- The standing race of a ball slewing bearing. Heights count from the drive's base face, angles about the slewing axis.
- It sits at z = 46 on a floor whose lip, 404 mm in bore, rises to z = 52.
- From below come 20 M16 bolts on 365.1 mm, at 0°, 18° and so on, and four M10 screws at 9°, 99°, 189° and 279°.
- 56 balls of 22 mm run on a 422 mm circle at z = 72. The outer ring, 425 mm in bore, turns around them.
- Balls enter from the bore at 333° through a hole for a 24.97 mm plug, kept by an 8 mm pin at radius 180.
- A lip seal sits at 411 mm diameter from z = 89; its foot takes a groove 2.5 wide and 2 deep.
- One M8x1 grease nipple faces the bore at 153°.
- Hoses need 280 mm clear.
- Worst ball load: 32.5 kN. Greased, outdoors. 2,000 a year.

A ball load of 32.5 kN calls for a hard, deep-cased track, while the bolts need tough threads. 42CrMo4 gives both: a rolled ring is turned and drilled, then only the raceway is induction hardened, about 5.5 mm deep, and ground.

The groove is two arcs of 11.5 mm radius with centres offset by 0.34 mm, so the ball touches at 45° and one row takes thrust either way, radial load and tilt. Between the groove's bottom and the M16 threads stand 9 mm of steel, which keeps the threads outside the hard layer.

The lower end is a 403.9 mm spigot. Above it the ring widens to 419 mm at z = 53, 1 mm over the floor's lip, so the ring rests on the floor alone.

The bore is 324 mm. The nipple's seat is sunk 4 mm into it, so its 10.5 mm head stands only 6.5 mm proud.

The model, in build123d:

```python
"""Inner ring."""

import math
from build123d import *

BORE = 324
FLOOR_Z = 46
INNER_D, INNER_TOP = 419, 94
REGISTER_D = 404
REGISTER_TOP = 52
REGISTER_PLAY = 0.1
EDGE = 1
BOLTS = 20
BOLT_D = 16
BOLT_DEPTH = 32
BASE_CIRCLE = 365.1
HOUSING_SCREW_ANGLES = (9, 99, 189, 279)
BORE_NIPPLE_ANGLE = 153
RACE_D, RACE_Z = 422, 72
ARCH_R, ARCH_OFFSET = 11.5, 0.34
PLUG_ANGLE = 333
PLUG_D = 25
PLUG_MOUTH = 29
PIN_R = 180
PIN_DEPTH = 44
PIN_SEAT = 7.98
RING_WALL = (RACE_D - BORE) / 2
INNER_SEAT_D, INNER_SEAT_Z = 411, 89
FOOT_GROOVE_W, FOOT_GROOVE_DEPTH = 2.5, 2
HOUSING_SCREW = dict(d=10, length=50, head=16, key=8, clear=12, bore=18, sink=12, tap=20)  # ISO 273 coarse: the lip alone locates
PITCH = {6: 1, 8: 1, 10: 1.5, 12: 1.75, 16: 2}
NIPPLE_D = 8
NIPPLE_TAP = 7.5
GREASE_WAY = 4
NIPPLE_SPOT = 15
BORE_SINK = 4
BORE_SPOT_DEPTH = 3.7


def groove(r, z, outward, upward):
    return [(r, z), (r + outward, z), (r + outward, z + upward), (r, z + upward)]


INNER_FOOT_GROOVE = groove(INNER_SEAT_D / 2 + EDGE, INNER_SEAT_Z, -EDGE - FOOT_GROOVE_DEPTH, FOOT_GROOVE_W)
DOWN = (Align.CENTER, Align.CENTER, Align.MAX)
BOLT_ANGLES = [360 * k / BOLTS for k in range(BOLTS)]


def tan(degrees):
    return math.tan(math.radians(degrees))


def polar(r, degrees):
    return Vector(r, 0).rotate(Axis.Z, degrees)


def on_circle(d, angles, z, down=False):
    return [Pos(polar(d / 2, a)) * Pos(0, 0, z) * Rot(180 * down, 0, 0) for a in angles]


def radial(r, angle):
    """A place in the plane of the balls that faces the axis."""
    return Rot(0, 0, angle) * Pos(r, 0, RACE_Z) * Rot(0, -90, 0)


def turned(*points):
    with BuildPart() as body:
        with BuildSketch(Plane.XZ):
            Polygon(*points, align=None)
        revolve(axis=Axis.Z)
    return body.part


def drilled(d, depth):
    return turned((0, 0), (d / 2, 0), (d / 2, -depth), (0, -depth - d / 2 * tan(31)))


def drill_depth(d, depth):
    return depth + 3 * PITCH[d]


def tapped(d, depth):
    """A blind tapped hole under z = 0, with its core hole."""
    core, end = (d - PITCH[d]) / 2, drill_depth(d, depth)
    return turned((0, 0), (d / 2, 0), (d / 2, -depth), (core, -depth), (core, -end), (0, -end - core * tan(31)))


def raceway(stock=0):
    """The ball track's section: four arcs that touch the ball at 45 degrees."""
    with BuildSketch(Plane.XZ) as track:
        with Locations((RACE_D / 2, RACE_Z)):
            Rectangle(2 * ARCH_R, 2 * ARCH_R)
        for u, v in ((1, 1), (-1, 1), (-1, -1), (1, -1)):
            with Locations((RACE_D / 2 + u * ARCH_OFFSET, RACE_Z + v * ARCH_OFFSET)):
                Circle(ARCH_R - stock, mode=Mode.INTERSECT)
    return track.sketch.face()


def ring_section(bore, d, bottom, top):
    """A ring's section with its four edges broken."""
    a, b = bore / 2, d / 2
    return [(a, bottom + EDGE), (a + EDGE, bottom), (b - EDGE, bottom), (b, bottom + EDGE),
            (b, top - EDGE), (b - EDGE, top), (a + EDGE, top), (a, top - EDGE)]


def inner_ring_section():
    spigot, shoulder = REGISTER_D - REGISTER_PLAY, REGISTER_TOP + EDGE
    plain = ring_section(BORE, spigot, FLOOR_Z, INNER_TOP)
    seat = [(INNER_D / 2, INNER_SEAT_Z), (INNER_SEAT_D / 2, INNER_SEAT_Z), (INNER_SEAT_D / 2, INNER_TOP)]
    return plain[:4] + [(spigot / 2, shoulder), (INNER_D / 2, shoulder)] + seat + plain[6:]


with BuildPart() as ring:
    add(turned(*inner_ring_section()))
    add(turned(*INNER_FOOT_GROOVE), mode=Mode.SUBTRACT)
    revolve(raceway(), Axis.Z, mode=Mode.SUBTRACT)
    with Locations(on_circle(BASE_CIRCLE, BOLT_ANGLES, FLOOR_Z, down=True)):
        add(tapped(BOLT_D, BOLT_DEPTH), mode=Mode.SUBTRACT)
    with Locations(on_circle(BASE_CIRCLE, HOUSING_SCREW_ANGLES, FLOOR_Z, down=True)):
        add(tapped(HOUSING_SCREW["d"], HOUSING_SCREW["tap"]), mode=Mode.SUBTRACT)
    with Locations(radial(BORE / 2 - EDGE, BORE_NIPPLE_ANGLE)):
        add(drilled(NIPPLE_SPOT, BORE_SPOT_DEPTH), mode=Mode.SUBTRACT)
        add(drilled(GREASE_WAY, RING_WALL), mode=Mode.SUBTRACT)
    with Locations(radial(BORE / 2 + BORE_SINK, BORE_NIPPLE_ANGLE)):
        add(tapped(NIPPLE_D, NIPPLE_TAP), mode=Mode.SUBTRACT)
    with Locations(radial(BORE / 2 - EDGE, PLUG_ANGLE)):
        Cylinder(PLUG_D / 2, RING_WALL, align=DOWN, mode=Mode.SUBTRACT)
        Cone(0, PLUG_MOUTH / 2 + EDGE, PLUG_MOUTH / 2 + EDGE, align=DOWN, mode=Mode.SUBTRACT)
    with Locations(on_circle(2 * PIN_R, [PLUG_ANGLE], FLOOR_Z, down=True)):
        add(drilled(PIN_SEAT, PIN_DEPTH), mode=Mode.SUBTRACT)

result = ring.part
```
